Lower body of a small ducted quadcopter. Datum: craft centre, z = 0 on the ground, nose toward -y; mm.
- Job: carries the video transmitter, lets air cool it (up to 11 W), and lands the craft.
- Frame above: seam at z 18.5. M2 screws from below at (±13.9, -55.5) and (±33.4, 0), heads at z 11.8; guard lugs fill z 13 to 18.5 there.
- Transmitter: plate underside at z 5, four M2 screws 18.03 from the centre on the x and y axes.
- Ducts: radius 27 about (±36, ±32.5), to be kept free; propellers blow down through them.
- Door toward the rear left duct: 24.4 wide, top at z 11.7.
- Tail piece begins at y 45.6.
- Camera above the chin: looks forward over it, and tilts about y -55, z 27.5 from level to 30° up; its back then dips to z 17.7.
- Two aerials, 2.6 x 25, lie inside at nose and tail.
- Load: 56 N in a hard landing.
- 12,000 a year.

The belly has to be light, tough in landings and open to air. I mould it in unfilled PA6, which gives under a knock, with 1 mm walls.

It is a tub open at the top. Its floor's inner face is at z 3.3, and four 5.6 mm posts lift the transmitter's plate to z 5, so 1.7 mm of air lies under it. Four windows in the floor form a grille. Groups of four slots face the other three ducts; all but one slot are 1.4 mm wide. Slots and door opening run down the wall and on into the floor, so the two mould halves shut off against each other and no slide is needed.

A skid under the chin and two feet at x ±27.9 reach the ground. Solid feet would be 3.3 mm thick where the walls are 1 mm, and would sink and hold voids. So each has a pocket from above, 2.3 x 7.6 mm at its bottom and down to z 1, which leaves about 1 mm all round. Ledges 1.2 mm thick take the screw heads under the guard lugs. Four lugs rise 1.5 mm past the seam and locate the belly in the frame. Saddles hold the aerials.

The model, in build123d:

```python
"""Belly."""

import functools
import math
from build123d import *

ROTOR_X, ROTOR_Y = 36, 32.5
DUCT_R = 27
WALL = 1.0
DRAFT = 0.6
GAP = 0.1  # between mouldings that butt
SEAM_Z = 18.5  # the frame lies above it; guards, belly and tail skid below
DECK_Z = 28
SIDES = (1, -1)
CORNERS = ((1, -1), (-1, -1), (-1, 1), (1, 1))  # front left, front right, rear right, rear left
M2_CLEAR = 2.2
BOSS_D = 5.6
NOSE_SCREW, WAIST_SCREW, TAIL_SCREW = (13.9, -55.5), (33.4, 0), (11.2, 56.8)
SERVICE_SCREWS = [(side * x, y) for x, y in (NOSE_SCREW, WAIST_SCREW, TAIL_SCREW) for side in SIDES]
LEDGE_Z, LEDGE_TOP = 11.8, 13  # the six service screws clamp a ledge and a guard's lug to the frame
SEAT_X = 14.5  # half width of the pack's seat
FRAME_WALL = 1.2
TAIL_Y = 68
TAIL_X = 15.6
WAIST_END = ROTOR_X - GAP
PANEL_RELIEF = 0.15
NOSE_Y = -64.2
NOSE_X = 9.5
CHEEK_X = 16.4
CHEEK_Y = NOSE_Y + CHEEK_X - NOSE_X
CHEEK_SEAM = ((NOSE_X, NOSE_Y, SEAM_Z), (CHEEK_X, CHEEK_Y, SEAM_Z))
LENS_RIB_T, LENS_RIB = 1.1, [(NOSE_Y + 0.4, 26.2), (-65.8, 23.6), (-65.9, SEAM_Z), (-65.8, 15.8), (-63, 13.4), (-63, 15)]
LUG_D = 4.2
BELLY_Z, BELLY_EDGE, BELLY_END_Y = 2.3, 1.5, 45.5
BELLY_SIDE = [(-69, 18.8), (-53.3, 5.2), (-35.8, 5.2), (-34, 6.8), (-28.4, 6.8), (-22.5, BELLY_Z), (24, BELLY_Z), (33, 10), (BELLY_END_Y, 10)]
BELLY_FRONT = [(30, 0), (31.2, LEDGE_Z), (WAIST_END + 2 * WALL, LEDGE_Z), (WAIST_END + 2 * WALL, 32)]
CHIN_Y, CHIN_Z = NOSE_Y + 0.1, 12.4
CHIN_FACETS = [((0, NOSE_Y, SEAM_Z), (NOSE_X, NOSE_Y, SEAM_Z), (0, CHIN_Y, CHIN_Z)), (*CHEEK_SEAM, (NOSE_X, CHIN_Y, CHIN_Z)),
               ((NOSE_X, CHIN_Y, 16.8), (14.6, -59, 12.6), (6.8, CHIN_Y, 14.6))]
CHIN_NOTCH_X, CHIN_NOTCH_Y = 11.5, -58
CHIN_WINDOW = [(4.2, 17), (6.7, SEAM_Z + 1)]
SKID_FACETS = [((0, CHIN_Y, CHIN_Z), (4, CHIN_Y, CHIN_Z), (0, -51.1, 0)), ((0, -51.1, 0), (2.6, -51.1, 0), (0, -46, 0)),
               ((0, -46, 0), (2.6, -46, 0), (0, -35.5, 5.2)), ((4.4, CHIN_Y, CHIN_Z), (6.3, -53.3, 5.2), (4.4, -53.3, 2.1)),
               ((6.3, -53.3, 5.2), (6.3, -40, 5.2), (2.6, -48, 0)), CHIN_FACETS[0]]
CHIN_SLOT_Y, CHIN_SLOT = -60.6, (7.4, 2.2)
SCOOP_PLAN = [(2, -27), (4.7, -20.8)]
STEP_PANEL = (-7.4, 7.4, -33, -29.4)  # shallow panel behind the skid
FOOT_X, FOOT_L, FOOT_W = 27.9, 4.7, 10
FOOT_POCKET = (FOOT_X - 1.2, FOOT_X + 1.2, -3.85, 3.85)  # its mouth; it leaves the foot about as thick as the walls
STACK_PITCH = 25.5  # M2 square of video unit and flight board, turned 45 degrees
STACK_HOLES = [(STACK_PITCH / math.sqrt(2) * x, STACK_PITCH / math.sqrt(2) * y) for x, y in ((1, 0), (0, 1), (-1, 0), (0, -1))]
GRILLE_WINDOW = [(4, 14.2), (4, 8.8), (8.8, 4), (14.2, 4)]
GRILLE_CROSS, GRILLE_RELIEF, PLAQUE = [(1.4, 14.4), (1.4, 7), (4, 7), (7, 4), (7, 1.4), (14.4, 1.4)], 0.2, 9.4
VENT_W, VENT_PITCH, VENT_COUNT, VENT_TOP, VENT_START, WIDE_VENT_W = 1.4, 3.9, 4, 11.2, 17, 2.8
DOOR_W, DOOR_START, DOOR_SHIFT, DOOR_TOP = 24.4, 16.7, 0.5, 11.7  # it passes the 12.35 x 6.5 overmould of a USB Type-C plug
DOOR_CORNER, DOOR_HEEL, DOOR_R = 1.8, 2.4, 1  # chamfers of the upper corners and of those in the floor, and their radius
NAIL_W, NAIL_L, NAIL_DEPTH = 1.1, 7, 0.4
PEG_W, PEG_H = 1.6, 1.5  # lugs that locate the belly in the frame
AERIAL_D, AERIAL_L = 2.6, 25  # half a wave at 5.8 GHz
AERIALS = [((-0.8, -43, 9.6), -20, (-7, 5)), ((2, 41.5, 14.5), 180, (-2, 7))]  # middle, turn from +y to the lead's end, and places of the saddles
SPREADER_Z = 5


def outline(points, plane=Plane.XY, radius=0, grow=0):
    """A polygon on a plane, with rounded corners, or grown all round."""
    with BuildSketch(plane) as sketch:
        Polygon(*points, align=None)
        if radius:
            fillet(sketch.vertices(), radius)
        if grow:
            offset(amount=grow, kind=Kind.INTERSECTION)
    return sketch.sketch


def whole(half):
    """A symmetric outline from its +x half."""
    return [*half, *((-x, y) for x, y in reversed(half))]


def upright(points, z0, z1, radius=0, grow=0, taper=0):
    """A plan, extruded from z0 to z1; it narrows toward z1."""
    with BuildPart() as prism:
        face = outline(points, Plane.XY.offset(z0), radius, grow).face()
        extrude(face if face.normal_at().Z * (z1 - z0) > 0 else -face, abs(z1 - z0), taper=taper)
    return prism.part


def across(points, x0, x1, grow=0):
    """A side outline (y, z), extruded from x0 to x1."""
    with BuildPart() as prism:
        extrude(outline(points, Plane.YZ.offset(x0), grow=grow), x1 - x0, dir=(1, 0, 0))
    return prism.part


def along(points, y0, y1, grow=0):
    """A front outline (x, z), extruded from y0 to y1."""
    with BuildPart() as prism:
        extrude(outline(points, Plane.XZ.offset(-y0), grow=grow), y1 - y0, dir=(0, 1, 0))
    return prism.part


def block(x0, x1, y0, y1, z0, z1):
    return Solid.make_box(x1 - x0, y1 - y0, z1 - z0, Plane((x0, y0, z0)))


def post(x, y, d, z0, z1, taper=0):
    """A round boss or hole from z0 to z1, of diameter d at z1; it widens toward z0."""
    plane, h = Plane((x, y, z0), z_dir=(0, 0, z1 - z0)), abs(z1 - z0)
    return Solid.make_cone(d / 2 + h * math.tan(math.radians(taper)), d / 2, h, plane) if taper else Solid.make_cylinder(d / 2, h, plane)


def rod(start, way, d, length):
    return Solid.make_cylinder(d / 2, length, Plane(start, z_dir=way))


def pair(shape):
    return [shape, shape.mirror(Plane.YZ)]


def pairs(shapes):
    return [side for shape in shapes for side in pair(shape)]


def rectangle(x0, x1, y0, y1):
    return [(x0, y0), (x1, y0), (x1, y1), (x0, y1)]


def rib(x0, x1, y0, y1, z0, z1):
    """A block with its root at z0, drafted toward z1."""
    return upright(rectangle(x0, x1, y0, y1), z0, z1, taper=DRAFT)


def faceted(stock, facets, wall=0):
    """Stock, trimmed round its middle by flat facets of three corners each, mirrored on the -x side; with a wall, the room inside them."""
    box = stock.bounding_box()
    inside = box.center()
    with BuildPart() as body:
        add(stock)
        for facet in facets:
            for side in SIDES if box.min.X < 0 else (1,):
                a, b, c = (Vector(side * x, y, z) for x, y, z in facet)
                normal = (b - a).cross(c - a).normalized()
                normal *= math.copysign(1, normal.dot(a - inside))
                if side > 0 or abs(normal.X) > 1e-6:
                    split(bisect_by=Plane(a - normal * wall, z_dir=normal), keep=Keep.BOTTOM)
    return body.part


def ducts(section, corners=CORNERS):
    """The bores round the propellers, revolved from a line of radius and z."""
    with BuildPart() as bore:
        revolve(outline([(0, section[0][1]), *section, (0, section[-1][1])], Plane.XZ), Axis.Z)
    return [Pos(sx * ROTOR_X, sy * ROTOR_Y) * Rot(0, 0, 90 * sy) * bore.part for sx, sy in corners]


def lean(height, angle=DRAFT):
    return height * math.tan(math.radians(angle))


def lens_ribs(end):
    """Two ribs that guard the lens, from the seam up the hood or down the chin."""
    return pair(across(LENS_RIB, 0, CHEEK_X) & rib(NOSE_X - LENS_RIB_T, NOSE_X, NOSE_Y - 5, NOSE_Y + 5, SEAM_Z, end))


def belly_ducts(wall=0):
    top, knee = 32, BELLY_Z + BELLY_EDGE + 0.4 * wall
    bore = lambda z: DUCT_R + wall + lean(SEAM_Z - z)
    return ducts([(bore(knee) + BELLY_EDGE + 0.5, knee - BELLY_EDGE - 0.5), (bore(knee), knee), (bore(top), top)])


@functools.cache
def belly_body(wall=0):
    """The belly's outside, up past its rim; with a wall, the room inside."""
    top = 30 + bool(wall)
    end = BELLY_END_Y + 2 * bool(wall)
    with BuildPart() as body:
        add(across([(BELLY_SIDE[0][0], 40), *BELLY_SIDE[:-1], (end + wall, BELLY_SIDE[-1][1]), (end + wall, 40)], -40, 40, -wall))
        nose = faceted(block(-CHEEK_X - wall, CHEEK_X + wall, -70, -44, 0, top), CHIN_FACETS, wall)
        waist = along(whole(BELLY_FRONT), -45, end, -wall) & block(-WAIST_END - wall, WAIST_END + wall, -45, end, 0, top)
        add((nose + waist) - pair(block(TAIL_X + 5, 40, ROTOR_Y, 60, -1, 40)) - pair(block(TAIL_X + 5, 40, -60, -ROTOR_Y, -1, 40)), mode=Mode.INTERSECT)
        add(belly_ducts(wall), mode=Mode.SUBTRACT)
        add(faceted(block(-7, 7, -66, -35, -1, 15), SKID_FACETS, wall))
        add(pair(block(CHIN_NOTCH_X - wall, 20, CHIN_NOTCH_Y - wall, -44, 0, LEDGE_Z + 1.2 * wall)), mode=Mode.SUBTRACT)
        add(upright(whole(SCOOP_PLAN), 0, 9, grow=wall) & across([(-27.5, 6.8), (-22.5, 3.6), (-20.6, BELLY_Z), (-20.6, -2), (-27.5, -2)], -9, 9, wall), mode=Mode.SUBTRACT)
    return body.part


def vent(width):
    """A slot down the duct wall and on into the floor; its own +x points to the duct."""
    with BuildPart() as slot:
        extrude(outline(whole([(width / 2 + lean(VENT_TOP), 0), (width / 2, VENT_TOP)]), Plane.YZ.offset(VENT_START), 0.5), 8, dir=(1, 0, 0))
    return slot.part


def door_box(play=0):
    """The port door's outline, with cut and rounded corners; its own +x points to the rear left duct."""
    half, end = DOOR_W / 2, DOOR_START + 12
    front = whole([(half + lean(DOOR_TOP), -2), (half, DOOR_TOP - DOOR_CORNER), (half - DOOR_CORNER, DOOR_TOP)])
    plan = [(end + 2, half + 1), (DOOR_START + DOOR_HEEL + 1, half + 1), (DOOR_START, half - DOOR_HEEL)]
    with BuildPart() as box:
        extrude(outline(front, Plane.YZ.offset(DOOR_START), DOOR_R, -play), end - DOOR_START, dir=(1, 0, 0))
        add(upright([*plan, *((x, -y) for x, y in reversed(plan))], 0, SEAM_Z, DOOR_R, -play), mode=Mode.INTERSECT)
    return box.part.moved(Pos(0, DOOR_SHIFT))


def nail_notch(x0, x1, top):
    return block(x0, x1, DOOR_SHIFT - NAIL_L / 2, DOOR_SHIFT + NAIL_L / 2, 0, top)


def belly_openings():
    """The door's opening, and cooling slots toward the other three propellers."""
    openings = [Rot(0, 0, 45) * door_box()]
    for sx, sy in CORNERS[:3]:
        for k in range(VENT_COUNT):
            width = WIDE_VENT_W if (sx, sy, k) == (-1, -1, VENT_COUNT - 1) else VENT_W
            openings.append(Rot(0, 0, math.degrees(math.atan2(sy, sx))) * Pos(0, -sx * sy * ((k - 1.3) * VENT_PITCH + 1.5 * (width - VENT_W))) * vent(width))
    return openings


def aerial_places():
    """An aerial's own +z points to the end where its lead leaves."""
    return [Pos(middle) * Rot(0, 0, turn) * Rot(-90, 0, 0) for middle, turn, _ in AERIALS]


@functools.cache
def make_belly():
    """Lower body with chin, cheeks, skid, feet, grille and cooling slots."""
    floor = BELLY_Z + WALL
    with BuildPart() as belly:
        add(belly_body())
        add(pair(upright([(FOOT_X + sx * FOOT_L / 2, sy * FOOT_W / 2) for sx, sy in CORNERS], floor - 0.5, 0, taper=6)))
        add(belly_body(WALL), mode=Mode.SUBTRACT)
        add(pair(rib(*FOOT_POCKET, floor + 0.5, WALL)), mode=Mode.SUBTRACT)
        add(block(-40, 40, -70, 60, SEAM_Z, 40), mode=Mode.SUBTRACT)
        # chin: camera window, lens ribs and air slot
        add(along(whole(CHIN_WINDOW), -70, CHEEK_Y - 2), mode=Mode.SUBTRACT)
        add(lens_ribs(CHIN_Z))
        with BuildSketch():
            with Locations((0, CHIN_SLOT_Y)):
                RectangleRounded(*CHIN_SLOT, 0.5)
        extrude(amount=14, mode=Mode.SUBTRACT)
        # ledges of the service screws
        add(pair(block(31, WAIST_END, -4.8, 4.8, LEDGE_Z + 0.5, LEDGE_TOP)))
        add(pairs([block(CHIN_NOTCH_X, 20, CHEEK_Y - GAP, CHEEK_Y + 2, LEDGE_TOP, 30), post(*NOSE_SCREW, LUG_D + 2 * GAP, SEAM_Z + 1, LEDGE_TOP, DRAFT)]), mode=Mode.SUBTRACT)
        add([post(x, y, M2_CLEAR, LEDGE_Z - 0.5, SEAM_Z) for x, y in SERVICE_SCREWS[:4]], mode=Mode.SUBTRACT)
        add(block(*STEP_PANEL, BELLY_Z, BELLY_SIDE[3][1] + PANEL_RELIEF), mode=Mode.SUBTRACT)
        # grille
        with BuildSketch(Plane.XY.offset(BELLY_Z)):
            Polygon(*whole([*GRILLE_CROSS, *((x, -y) for x, y in reversed(GRILLE_CROSS))])[::-1], align=None)
            RectangleRounded(PLAQUE, PLAQUE, 2.6, mode=Mode.SUBTRACT)
        extrude(amount=GRILLE_RELIEF, mode=Mode.SUBTRACT)
        add([upright([(sx * x, sy * y) for x, y in GRILLE_WINDOW], 0, floor + 1, 0.3) for sx, sy in CORNERS], mode=Mode.SUBTRACT)
        for x, y in STACK_HOLES:
            add(post(x, y, BOSS_D, floor - 0.5, SPREADER_Z))
            add(post(x, y, M2_CLEAR, 0, SPREADER_Z), mode=Mode.SUBTRACT)
        add([*belly_openings(), Rot(0, 0, 45) * nail_notch(DOOR_START - NAIL_W, DOOR_START + 1, BELLY_Z + NAIL_DEPTH)], mode=Mode.SUBTRACT)
        # locating lugs and the saddles of the aerials
        neck = ROTOR_X - DUCT_R - FRAME_WALL - 2 * GAP
        for sy, low in ((-1, 7.3), (1, 10.3)):
            add(pair(rib(neck - 1, neck + 0.8, sy * ROTOR_Y - PEG_W / 2, sy * ROTOR_Y + PEG_W / 2, low, SEAM_Z + PEG_H) - block(neck, SEAT_X, -TAIL_Y, TAIL_Y, SEAM_Z, DECK_Z)))
        for (middle, turn, steps), place in zip(AERIALS, aerial_places()):
            saddles = [Pos(*middle[:2]) * Rot(0, 0, turn) * rib(-2.4, 2.4, step - 0.6, step + 0.6, 0, middle[2]) & belly_body(WALL / 2) for step in steps]
            add([saddle - place * rod((0, 0, -AERIAL_L), (0, 0, 1), AERIAL_D + 0.06, 2 * AERIAL_L) for saddle in saddles])
    return belly.part


result = make_belly()
```
